Each side of a worm reducer's iron housing is closed by a cover that holds a taper bearing of the slow shaft. A pack of leaves under the cover sets the shaft's end play, 0 to 0.05 mm, so it must not settle in service. Please design the thick leaf. A nominal pack is 0.5 mm: two of these and two leaves of 0.05 mm, laid with a film of sealant.

Measured about the shaft's axis:
- housing opening 186 mm, cover spigot 185.9 mm
- cover 209 mm square, corners 14 mm in radius
- eight 3/8 in screws on a 206.4 mm circle, the first at 22.5° to the horizontal, tightened to 47 N m
- base plate 109 mm below the axis

Gear oil at up to 95 °C and 0.1 bar stands against the joint. We need 6,000 a year.

The leaf is a spacer first and a seal second, so its thickness has to hold under the screws. Each screw pulls about 47 / (0.2 × 0.0095) = 25 kN. Eight of them on 15,500 mm² of leaf give 13 MPa. Hard polyester film carries that with almost no loss of thickness; soft gasket paper would settle and change the end play. The sealant film closes the joint.

Two thin leaves take 0.1 mm of the 0.5 mm pack, which leaves 0.2 mm for each thick one.

The outline follows the cover, 209 mm square with 14 mm corners, and ends 4.5 mm above the base plate. The 186.5 mm bore passes the spigot with 0.3 mm a side, and the 10.5 mm holes clear the screws by 0.5 mm a side. The narrowest web, between a hole and the outer edge, is 3.9 mm, enough for a steel-rule die, which suits 6,000 flat pieces a year. The hole pattern repeats every quarter turn, so the leaf fits either side of the housing.

The model, in build123d:

```python
"""Cover gasket."""

from build123d import *

INCH = 25.4
SCREW_CLEAR = 10.5
THICK_LEAF = 0.2
OPENING_D = 186
END_CIRCLE = (4 * INCH, 4, 45)  # screws of other joints; the leaf doesn't use them
COVER_W = 209
COVER_R = 14
COVER_CIRCLE = (8.125 * INCH, 8, 22.5)  # diameter, screws, first angle
COVER_SCREWS, END_SCREWS = [[(p.position.X, p.position.Y) for p in PolarLocations(d / 2, n, first)] for d, n, first in (COVER_CIRCLE, END_CIRCLE)]


def gasket(width, corner, bore, screws, thickness):
    with BuildPart() as sheet:
        with BuildSketch():
            RectangleRounded(width, width, corner)
            Circle(bore / 2, mode=Mode.SUBTRACT)
            with Locations(*screws):
                Circle(SCREW_CLEAR / 2, mode=Mode.SUBTRACT)
        extrude(amount=thickness)
    return sheet.part


COVER_GASKET = (COVER_W, COVER_R, OPENING_D + 0.5, COVER_SCREWS)

result = gasket(*COVER_GASKET, THICK_LEAF)
```
